A vehicle's sprung wheel drive slides on upright guide rails, and this part holds one rail on the frame's wall, with the rail's underside 7.5 mm off the floor of a seat that is 1 mm deep and spans from 9 mm on one side of the rail's centre line to 31 mm on the other. The rail is 70 mm long and 12 mm wide, with M4 threads in its underside at the middle and 25 mm either way; the wall offers M6 slot nuts at 22.5 mm above and below the rail's middle, anywhere across the seat. The carriage, 27 mm wide, runs 3 mm above the rail's underside, the drive's plate covers everything up to 15 mm from the centre line on the wide side, and the wheel tilts the rail with up to 8 N m; 200 a year, indoors.

The wall's screws have to be reached with the drive in place, so they must lie beyond its plate. I put two 6.6 mm holes 23 mm from the rail's line. A 10 mm screw head then starts at 18 mm, 3 mm clear of the plate. The tilt loads these screws with about 8/0.045 = 180 N, which is little for M6.

The part is a 70 × 40 mm block of 6061-T6. It fills the seat's width, which sets the rail upright without measuring. A groove 12.05 mm wide and 1 mm deep locates the rail; its shoulders stay 2 mm under the carriage. Groove and both sides are milled in one set-up, so they are parallel.

Three M4 screws hold the rail from behind. Their countersinks are deep enough to keep the heads below the back face, which must lie flat in the seat.

The part in CadQuery (millimetres):

```python
"""Rail base. Lies in a seat of the wall and carries a rail in its groove; z = 0 under the rail, x along it."""

import cadquery as cq

SLIP = 0.05  # play of the rail in its groove
CLEAR = {2.5: 2.9, 3: 3.4, 4: 4.5, 5: 5.5, 6: 6.6, 8: 9}  # clearance holes
SUNK_HEAD, HEAD_SUNK = 2.24, 0.2  # ISO 10642: head over thread; how far it lies under a face that bears
GRID = 45
WALL_T = GRID / 2
SEAT_DEEP = 1
FLANGE_TO = -42
GUIDE_RAIL = (70, 12, 8)
GUIDE_PITCH = 25
CARRIAGE = (45.4, 27, 13)
BASE_Y, BASE_SCREW_Y, BASE_SHOULDER = (-9, 31), 23, 1  # the rail's base, across from the rail's middle
BASE_T = SEAT_DEEP - WALL_T - FLANGE_TO - CARRIAGE[2]  # under the rail
GUIDE_HOLES = [(k * GUIDE_PITCH, 0) for k in (-1, 0, 1)]
BASE_HOLES = [(s * GRID / 2, BASE_SCREW_Y) for s in (-1, 1)]

groove = cq.Workplane("XY").box(
    GUIDE_RAIL[0], GUIDE_RAIL[1] + SLIP, BASE_SHOULDER, centered=(True, True, False)
)

base = (
    cq.Workplane("XY", origin=(0, BASE_Y[0], -BASE_T))
    .box(GUIDE_RAIL[0], BASE_Y[1] - BASE_Y[0], BASE_T + BASE_SHOULDER, centered=(True, False, False))
    .cut(groove)
    .faces(">Z")
    .workplane(origin=(0, 0, 0))
    .pushPoints(BASE_HOLES)
    .hole(CLEAR[6])
    .faces("<Z")
    .workplane(origin=(0, 0, 0))
    .pushPoints(GUIDE_HOLES)
    .cskHole(CLEAR[4], SUNK_HEAD * 4 + 2 * HEAD_SUNK, 90)
)

result = base
```
